- Clamps a bearing's inner race to a turntable from below, and takes the pull of the leads that come down through the middle.
- Datum: turning axis, bearing's lower face at z 0, leads at -y.
- Inner race: 60 to 66.3 mm across. The outer race starts at 71.7 and stands still. The turntable's hub ends at z 0.3.
- M3 threads for the clamping screws: at (±25.2, ±7), in a 5 mm plate from z 28 to 33.
- A motor, 42.3 mm square with 4.5 mm bevelled corners, passes through to z -6. Its plug sticks out at +y to 25.2, 14 mm wide, from z -3.8 to 0.8, and must be drawn out rearward.
- The leads form an 8.6 mm bundle inside y -27. Hold it at z -17; below that it twists through 210 degrees in all.
- 100 a year, indoors.

Two jobs meet here: an even pressure on a narrow race, and a firm point for the cable.

The ring is 4 mm thick and 64.6 mm across, so it bears on 2.3 mm of the inner race and stays 3.5 mm away from the outer one. It is printed solid in PETG with the pressing face on the bed. The middle follows the motor, with a cable way in front. Behind, it is open over 16 mm, because the plug lies at exactly this height.

Round pads, 3.5 mm high, stand under the screw holes. They put the heads at z -7.5, so a stock 40 mm screw ends at z 32.5 and uses 4.5 mm of the thread without coming out on top.

At the front a post, 5.6 x 5 mm, hangs down past z -17. A small tunnel through it leaves a 1.5 mm bridge for a cable tie.

CAD program (FreeCAD, mm):

```python
"""Inner clamp ring.

Here z = 0 is the ring's underside, 4 mm below the bearing's lower face, so the brief's z is 4 less.
BEARING_Z and POST_TIE_Z are heights above the whole product's underside.
"""

import FreeCAD as App
import Part
from FreeCAD import Vector

CLEAR = {2: 2.3, 2.9: 3.2, 3: 3.4, 3.9: 4.4, 4: 4.5, 5: 5.5}
EYE_W, EYE_T, EYE_GAP, EYE_L = 5.6, 1.5, 1.1, 3  # the bridge that a cable tie goes round, and the tunnel under it
PLATE_T = 20
MOTOR_S = 42.3
MOTOR_CORNER = 4.5
DRUM_H = 46
LID_T = 9
LID_Z = PLATE_T + DRUM_H
LID_TOP = LID_Z + LID_T
BEARING_D = 60
BEARING_B = 10
BEARING_LIP = 3
BEARING_SHOULDER = 2.3
BEARING_Z = LID_TOP - BEARING_LIP - BEARING_B
RING_T = 4
HUB_SCREWS = [(x * 25.2, y * 7) for x in (-1, 1) for y in (-1, 1)]
HUB_PAD_D, HUB_PAD_H = 7, 3.5
WAY_W = 16
WAY_END = 27
POST_T, POST_TIE_Z = 5, 45  # a post on the inner ring takes the pull of the leads


def block(x0, x1, y0, y1, z0, z1):
    return Part.makeBox(x1 - x0, y1 - y0, z1 - z0, Vector(x0, y0, z0))


def disc(d, z0, z1, x=0, y=0):
    return Part.makeCylinder(d / 2, z1 - z0, Vector(x, y, z0))


def motor_room():
    """Opening for the lift motor with a cable way at the front and at the rear."""
    a = (MOTOR_S + 0.7) / 2
    b = a - MOTOR_CORNER
    corners = [(a, -b), (a, b), (b, a), (-b, a), (-a, b), (-a, -b), (-b, -a), (b, -a), (a, -b)]
    outline = Part.makePolygon([Vector(x, y, 0) for x, y in corners])
    room = Part.Face(outline).extrude(Vector(0, 0, RING_T))
    way = block(-WAY_W / 2, WAY_W / 2, -WAY_END, WAY_END, 0, RING_T)
    way = way.makeFillet(2, [e for e in way.Edges if e.BoundBox.ZLength > RING_T / 2])
    return room.fuse(way).removeSplitter()


eye = POST_TIE_Z - BEARING_Z + RING_T
ring = disc(BEARING_D + 2 * BEARING_SHOULDER, 0, RING_T)
ring.rotate(Vector(0, 0, 0), Vector(0, 0, 1), 90)  # the seam falls in the rear opening
ring = ring.multiFuse([disc(HUB_PAD_D, -HUB_PAD_H, 0, x, y) for x, y in HUB_SCREWS]).removeSplitter()
ring = ring.cut(motor_room())
ring = ring.cut(block(-WAY_W / 2, WAY_W / 2, 0, BEARING_D, 0, RING_T))  # open behind the lift motor's plug
for x, y in HUB_SCREWS:
    ring = ring.cut(disc(CLEAR[3], -HUB_PAD_H, RING_T, x, y))
ring = ring.fuse(block(-EYE_W / 2, EYE_W / 2, -WAY_END - POST_T, -WAY_END, eye - EYE_L / 2 - 2, 0)).removeSplitter()
ring = ring.cut(block(-EYE_W, EYE_W, -WAY_END - EYE_T - EYE_GAP, -WAY_END - EYE_T, eye - EYE_L / 2, eye + EYE_L / 2))

result = ring.removeSplitter()
Part.show(result)
```
